A thin shaft extends a micro servo's output shaft downward. It steadies the output's lower end, carries a free-running gear and turns the position sensor.

Heights from the mouth of the output shaft's socket, upward positive; mm.

- Socket: 1.67 round to +2.4, then 1.6 with a flat 0.45 from the axis, to +5.2. The shaft must stay fast in it, at the right angle.
- Hardened steel gear: bore 1.70, -0.07 to -2.6, about 1,140 rpm on 6.0 V.
- Plastic journal: bore 1.70, -2.67 to -5.3, with up to 65 N sideways.
- Sensor rotor: D-shaped hole, 1.68 with a flat 0.45 from the axis, -5.5 down. Its flat lines up with the socket's. The sensor's floor is at -8.0.

It goes in from below, and later has to find the gear and the journal blind. Greased, dry indoor air. 100,000 a year.

The 65 N at the journal bends the shaft at the socket's mouth, about 4 mm away: 65 x 4 / 0.466 = 560 MPa. Soft steel would bend, so this is stainless 420, cut and pointed on a header, hardened to 50 HRC and ground.

It is 1.68 mm from the journal into the socket, with no shoulder. That gives 0.02 mm of play in both running bores and a light press of 0.01 mm in the socket.

The top end is reduced to 1.5 mm and flatted over 2.8 mm. Because that is longer than the 2.4 mm socket, the flat finds its seat before the round part grips.

A second flat, 2.4 mm long, turns the sensor. Both lie in one plane, 0.45 mm from the axis, and are ground in one holding, so that the sensor follows the output's angle.

Both ends are pointed by 0.45 mm, to find their holes blind. The tip stops 0.3 mm above the sensor's floor.

The part in build123d (millimetres):

```python
"""Sensor shaft. One diameter from the journal to deep in its socket, whose mouth is z = 0. Two flats in one plane key it there and turn the potentiometer."""

from build123d import *

SMALL_R = 0.2
FINE_W = 0.6
THIRD_W = 1.5
FIRST_Z = 15.5
WHEEL_GAP = 0.4
OUTPUT_GAP = 0.3
SECOND_Z = FIRST_Z + FINE_W + WHEEL_GAP  # the wheels' undersides
THIRD_Z = SECOND_Z + FINE_W + WHEEL_GAP
OUTPUT_Z = THIRD_Z + THIRD_W + OUTPUT_GAP
RUNNING = 0.02
SENSOR_BORE, SENSOR_TIP_Z, SENSOR_FLAT, SENSOR_FLAT_L, SENSOR_POINT = 1.7, 11.6, 0.45, 2.4, 0.45
SENSOR_D = SENSOR_BORE - RUNNING
SOCKET_DEPTH, KEY_L = 2.4, 2.8  # the sensor shaft's keyed end finds its flat before the round part grips
KEY_D = 1.5


def sensor_profile():
    """Radius and height of the sensor shaft's outside, from the point to the keyed end."""
    tip, top = SENSOR_TIP_Z - OUTPUT_Z, SOCKET_DEPTH + KEY_L
    return [(SENSOR_D / 2 - SENSOR_POINT, tip), (SENSOR_D / 2, tip + SENSOR_POINT), (SENSOR_D / 2, SOCKET_DEPTH - SMALL_R), (KEY_D / 2, SOCKET_DEPTH),
            (KEY_D / 2, top - SENSOR_POINT), (KEY_D / 2 - SENSOR_POINT, top)]


tip, top = sensor_profile()[0][1], sensor_profile()[-1][1]
with BuildPart() as shaft:
    with BuildSketch(Plane.XZ):
        Polygon((0, tip), *sensor_profile(), (0, top), align=None)
    revolve(axis=Axis.Z)
    for z, length in ((tip, SENSOR_FLAT_L), (SOCKET_DEPTH, KEY_L)):
        with Locations((SENSOR_FLAT, 0, z)):
            Box(SENSOR_D, SENSOR_D, length, align=(Align.MIN, Align.CENTER, Align.MIN), mode=Mode.SUBTRACT)

result = shaft.part
```
